Hinge pin for a small robot's plastic track. One robot takes 112, which makes 336,000 a year, so cost per piece matters most.

- The hinge is 45 mm wide and has seven knuckles, 3.2 mm across. Four belong to one link, with 1.29 mm bores that must hold the pin; three belong to the next, with 1.5 mm bores that turn on it.
- Gaps between knuckles are 0.3 mm.
- The pin goes in from the robot's outer side with simple hand tools, to a definite stop. It must come out again when a link is removed.
- It must not stick out on the inner side, where bolt heads pass.
- Track pull: 8 N at most.
- Classroom floors, some damp from mopping.

The quantity decides the process: the pin is cut from wire, headed in one blow and knurled between rolling dies. Soft cold-heading steel suits that, and zinc plating protects it from damp floors.

The diameter is 1.3 mm. That is 0.2 mm under the free bores, which turn, but only 0.01 mm over the tight ones, and wire and moulded bores scatter by more than that. With wire 0.01 mm thin and a bore 0.03 mm wide, a plain pin would be 0.03 mm loose and could work its way out. So the pin has a rolled knurl of twelve ridges over the first 6 mm under the head, 1.38 mm across the crests: 0.06 mm over even that wide bore. The outermost knuckle is 7 mm long, so the knurl bites there and stays out of the free bores. Strength is no issue: 8 N over two sections of 1.33 mm² is 3 MPa in shear.

A head 2.2 mm wide and 0.5 mm high gives the stop. It cannot enter the 1.29 mm bore and stays inside the 3.2 mm knuckle, so it does not touch the floor or the wheels.

Under the head the pin is 44.5 mm long, so its end lies 0.5 mm inside the hinge's inner face. It also leaves a bore in which a punch can push the pin back out. The last 0.5 mm is tapered to find its way through seven knuckles.

The model, in CadQuery:

```python
"""Track pin."""

import cadquery as cq

PIN_D, PIN_L, PIN_HEAD_D, PIN_HEAD_H, PIN_EDGE, PIN_POINT = 1.3, 44.5, 2.2, 0.5, 0.2, 0.5
PIN_KNURL, PIN_CREST_D = 6, 1.38  # the knurl's length under the head, and its size across the crests


def pin_profile():
    """Within the knurl's length it has only a core, which the ridges enclose."""
    r, head = PIN_D / 2, PIN_HEAD_D / 2
    return [(0, -PIN_L), (r - PIN_EDGE, -PIN_L), (r, PIN_POINT - PIN_L), (r, -PIN_KNURL), (r / 2, -PIN_KNURL), (r / 2, 0), (head, 0), (head, PIN_HEAD_H - PIN_EDGE), (head - PIN_EDGE, PIN_HEAD_H), (0, PIN_HEAD_H)]


pin = cq.Workplane("XZ").polyline(pin_profile()).close().revolve(360, (0, 0, 0), (0, 1, 0))

# two hexagons make the knurl's twelve ridges, with the same section as the plain wire
hexagon = cq.Workplane("XY").polygon(6, PIN_CREST_D).extrude(-PIN_KNURL)
knurl = hexagon.union(hexagon.rotate((0, 0, 0), (0, 0, 1), 30))

result = pin.union(knurl)
```
